- Cushion between the wearer's right hip and the belt of a shoulder support vest. About 35 N comes down on this hip from a strut.
- Distances run round the belt from the spine; heights are from the belt's lowest point.
- Belt webbing, 50 mm wide, runs over the pad at heights 45 to 95. The pad is sewn to it.
- A stiff rail presses on the pad from 138 to 225 mm, at heights 16 to 88. The strut's joint is at 159 mm, and can be set forward along the rail as far as 204 mm.
- The belt's slider occupies 18 to 44 mm.
- When the wearer stoops, the strut's housing sweeps over the belt between about 186 and 246 mm. Nothing there may rise more than 2 mm above the webbing.
- The hip curves at about 115 mm radius.
- Worn all day over a jacket, sweaty, washed often. 2,000 a year.

All-day wear and washing point to knitted spacer fabric, 5 mm thick: it cushions, lets air through and dries. It is die-cut flat and takes its curve when sewn to the belt, so no forming tool is needed.

The pad starts at 44 mm, where the slider ends, and runs 286 mm forward. It is deepest near the rearmost setting of the strut's joint, from height 0 to 109 at 154 mm, to spread the load below and above the rail. Further forward its upper edge dips to about 95, level with the webbing, so that the housing passes in a stoop. Even there the pad reaches beyond the rail's edges, so the rail never bears on the wearer directly. The four corners are rounded at 12 mm.

The part in build123d (millimetres):

```python
"""Hip pad right. x = 0 is its rear end, 44 mm from the spine; y is the height from the belt's lowest point, and z points away from the wearer at that end."""

from math import cos, degrees, radians, sin
from build123d import *

RIGHT, LEFT = 1, -1
WEBBING_T, BELT_PAD_T = 1.5, 5
BELT_REAR, BELT_R = 60, 120
BELT_SIDE = 35
PAD_START, PAD_CORNER = {RIGHT: 44, LEFT: -17}, 12
PAD_TIP_R, PAD_TIP_ANGLE, PAD_TIP = 65, 36, 14
PAD_FLANK = [(154, 0, 109), (186, 4, 96), (212, 9, 95), (246, 15, 96), (300, 24, 109), (335, 32, 104)]
PAD_ROWS = {RIGHT: [(40, 31, 112), (70, 27, 113), (98, 20, 112), (126, 8, 110), *PAD_FLANK],
            LEFT: [(-20, 37, 98), (50, 39, 100), (85, 36, 102), (106, 26, 104), (128, 11, 107), *PAD_FLANK]}


def oblong(x0, x1, y0, y1):
    return [(x0, y0), (x1, y0), (x1, y1), (x0, y1)]


def step_length(step):
    return step[0] * radians(abs(step[1])) if isinstance(step, tuple) else step


def band_length(steps):
    return sum(map(step_length, steps))


def along(steps, s):
    """The place at distance s on a band's middle. A step is a straight length, or (radius, angle) of a bend toward +z."""
    place = Location()
    for step in steps:
        run = min(s, step_length(step))
        if isinstance(step, tuple):
            turn, way = run / step[0], 1 if step[1] > 0 else -1
            place *= Pos(step[0] * sin(turn), 0, way * step[0] * (1 - cos(turn))) * Rot(0, -way * degrees(turn), 0)
        else:
            place *= Pos(run, 0, 0)
        s -= run
    return place


def pad_blank(rows, start, length, corner=0):
    """The flat shape of a pad whose two edges flow through rows (distance, one edge, other edge)."""
    with BuildSketch() as flat:
        with BuildLine():
            one, other = (Spline(*[(row[0] - start, row[k]) for row in rows]) for k in (1, 2))
            Line(one @ 0, other @ 0)
            Line(one @ 1, other @ 1)
        make_face()
        Rectangle(length, 400, align=(Align.MIN, Align.CENTER), mode=Mode.INTERSECT)
        if corner:
            fillet(flat.vertices(), corner)
    return flat.sketch


PAD_R = BELT_R - 2 * WEBBING_T - BELT_PAD_T / 2
PAD_STEPS = {hand: [BELT_REAR - PAD_START[hand], (PAD_R, -hand * 90), BELT_SIDE, (PAD_TIP_R, -hand * PAD_TIP_ANGLE), PAD_TIP] for hand in (RIGHT, LEFT)}


def hip_pad_blank(hand):
    return pad_blank(PAD_ROWS[hand], PAD_START[hand], band_length(PAD_STEPS[hand]), PAD_CORNER)


steps = PAD_STEPS[RIGHT]
thick = BELT_PAD_T
flat = hip_pad_blank(RIGHT)

face, size, s = flat.face(), flat.bounding_box(), 0
with BuildPart() as bent:
    for step in steps:
        start, length = along(steps, s), step_length(step)
        if isinstance(step, tuple):
            spots = [s + length * k / 16 for k in range(17)]
            spans = [(face & Edge.make_line((x, -300), (x, 300))).bounding_box() for x in (min(max(x, 1e-4), size.max.X - 1e-4) for x in spots)]
            edges = [[span.min.Y for span in spans], [span.max.Y for span in spans]]
            even = all(max(edge) - min(edge) < 1e-3 for edge in edges)
            low, high = (edges[0][0], edges[1][0]) if even else (size.min.Y - 2, size.max.Y + 2)
            section = Face(Wire.make_polygon([(start * Pos(0, y, z)).position for y, z in oblong(low, high, -thick / 2, thick / 2)]))
            way = 1 if step[1] > 0 else -1
            bend = Solid.revolve(section, abs(step[1]), Axis((0, 0, way * step[0]), (0, -way, 0)).located(start))
            for edge, outward in zip(edges, (-300, 300)) if not even else ():
                rails = [Edge.make_spline([(along(steps, x) * Pos(0, y, z)).position for x, y in zip(spots, edge)]) for z in (-thick, thick)]
                bend = bend.cut(Solid.extrude(Face.make_surface_from_curves(*rails), (0, outward, 0)))
            add(bend)
        else:
            stretch = face & Face(Wire.make_polygon(oblong(s, s + length, -300, 300)))
            add(start * Pos(-s, 0, -thick / 2) * Solid.extrude(stretch.faces()[0], (0, 0, thick)))
        s += length

result = bent.part
```
